A spool of welding wire turns on a hub that needs a firm stand on the feeder's steel base.

- The hub has a 64 mm flange and is held from behind by one M10 screw on its axis.
- The flange's centre is 198 mm above the base and 13 mm behind the hub-side face of the post's foot.
- The hub's axis rises 15° toward its free end, so that the spool stays on.
- The spool weighs 15 kg and the hub 0.4 kg; their centre lies 75 mm out along the axis.
- Bumps of 2 g, also sideways, come on top of the weight.
- The foot is welded to the base, a 3 mm sheet of DC01 steel. Hands pass close by when spools are changed.
- 200 a year.

A sideways bump loads the post most, at its foot. Spool and hub push with 15.4 x 9.81 x 2 = 302 N, 218 mm above the base and 212 above the plate on which the post stands. With their overhanging weight, the total is 73 N m where the post meets the plate, and 75 where the plate meets the base.

A strip 60 mm wide and 6 mm thick sees 204 N/mm² at its foot, just under the 235 at which S235 yields. At 5 mm it would see 293 and bend for good. At the 11 mm screw hole, a downward bump gives 112.

On its bare edge the post would bend the base for good. The 75 N m pass into it on both sides of the foot, half to each, and over the strip's 60 mm a 3 mm sheet would see 417 N/mm², where DC01 can yield from 140. So the post stands on a plate of 6 mm S235, 150 mm wide and 190 long, that is welded to the base all round. It reaches to 21 mm from the feeder's two sides, which are welded to the base 192 mm apart and take the load. The strip's middle is 43 mm from the nearer side, so with the spool's weight the farther one bears (75,000 + 151 x 43) / 192 = 424 N. Even if only 60 mm of the plate's edge pass this on, the base sees 424 x 21 / (60 x 3² / 6) = 99. A plate 50 mm wide would leave it 184 along its whole edge. The plate itself sees 172 beside the strip, reckoned over the strip's 60 mm alone. The wire drive, which slides in from behind, is lifted over the plate. The plate ends 6 mm short of the base's rear edge, which leaves room for the weld.

One bend gives the tilt. The strip rises straight to 150 mm above the base and then leans back 15°, so the hub's flange sits square on a flat face with its axis 50 mm above the bend. The inside radius is 9 mm, one and a half times the thickness. The blank is cut by laser with its hole, bent on the brake and tumbled, which takes the sharpness off all edges at once. The plate is cut from the same sheet, with round corners, and tumbled too. Then a 4 mm fillet weld along each face of the strip joins the two.

The part in build123d (millimetres):

```python
"""Spool post on its foot plate."""

from math import radians, sin, tan
from build123d import *

SPOOL_TILT = 15
SPOOL_POST_W = 60
SPOOL_POST_T = 6
SPOOL_KNEE = 150
SPOOL_FOOT_X, SPOOL_FOOT_W, SPOOL_FOOT_L, SPOOL_FOOT_T = 50, 150, 190, 6  # the plate lies midway between the feeder's sides, and carries the post's load to them
CLEAR = {2: 2.4, 2.5: 2.9, 3: 3.4, 4: 4.5, 5: 5.5, 6: 6.6, 8: 9, 10: 11}


def edges_through(corners, closed=True):
    """Lines through (x, y) corners. A third number rounds that corner, or chamfers it if negative."""
    points, turns = [Vector(c[0], c[1]) for c in corners], []
    for k, (p, corner) in enumerate(zip(points, corners)):
        if len(corner) == 2:
            turns.append((p, None, p))
            continue
        back, on, size = (points[k - 1] - p).normalized(), (points[(k + 1) % len(points)] - p).normalized(), corner[2]
        half = radians(back.get_angle(on)) / 2
        run = size / tan(half) if size > 0 else -size
        turns.append((p + back * run, p + (back + on).normalized() * size * (1 / sin(half) - 1) if size > 0 else None, p + on * run))
    edges = []
    for (a, middle, b), after in zip(turns, [*turns[1:], turns[0] if closed else None]):
        if a != b:
            edges.append(Edge.make_line(a, b) if middle is None else Edge.make_three_point_arc(a, middle, b))
        if after and (after[0] - b).length > 1e-4:
            edges.append(Edge.make_line(b, after[0]))
    return edges


def outline(corners, plane=Plane.XY):
    """A sketch through corners, facing the way of its plane."""
    face = Face(Wire(edges_through(corners)))
    return plane * (face if face.normal_at().Z > 0 else -face)


def beside(corners, t, closed=False):
    """The same run of corners, t to its left."""
    points, out = [Vector(c[0], c[1]) for c in corners], []
    for k, (p, corner) in enumerate(zip(points, corners)):
        before = (p - points[k - 1]).normalized() if k or closed else (points[1] - p).normalized()
        after = (points[(k + 1) % len(points)] - p).normalized() if k + 1 < len(points) or closed else before
        q = p + Vector(-before.Y - after.Y, before.X + after.X) * (t / (1 + before.dot(after)))
        out.append((q.X, q.Y, *(r - t if before.cross(after).Z > 0 else r + t for r in corner[2:])))
    return out


def strip(corners, t, plane=Plane.XY):
    """The section of a bent sheet: t thick, to the left of its corners."""
    return outline([*corners, *beside(corners, t)[::-1]], plane)


def spool_face():
    return Pos(Z=SPOOL_KNEE) * Rot(Y=-SPOOL_TILT) * Pos(Z=50) * Rot(Y=90)


top = (spool_face() * Pos(X=-35)).position
with BuildPart() as post:
    with BuildSketch(), Locations((SPOOL_FOOT_X, 0)):
        RectangleRounded(SPOOL_FOOT_W, SPOOL_FOOT_L, 5)
    extrude(amount=SPOOL_FOOT_T)
    extrude(strip([(0, SPOOL_FOOT_T), (0, SPOOL_KNEE, 2.5 * SPOOL_POST_T), (top.X, top.Z)], SPOOL_POST_T, Plane.XZ), SPOOL_POST_W / 2, both=True)
    with Locations(spool_face()):
        Hole(CLEAR[10] / 2, SPOOL_POST_T)

result = post.part
```
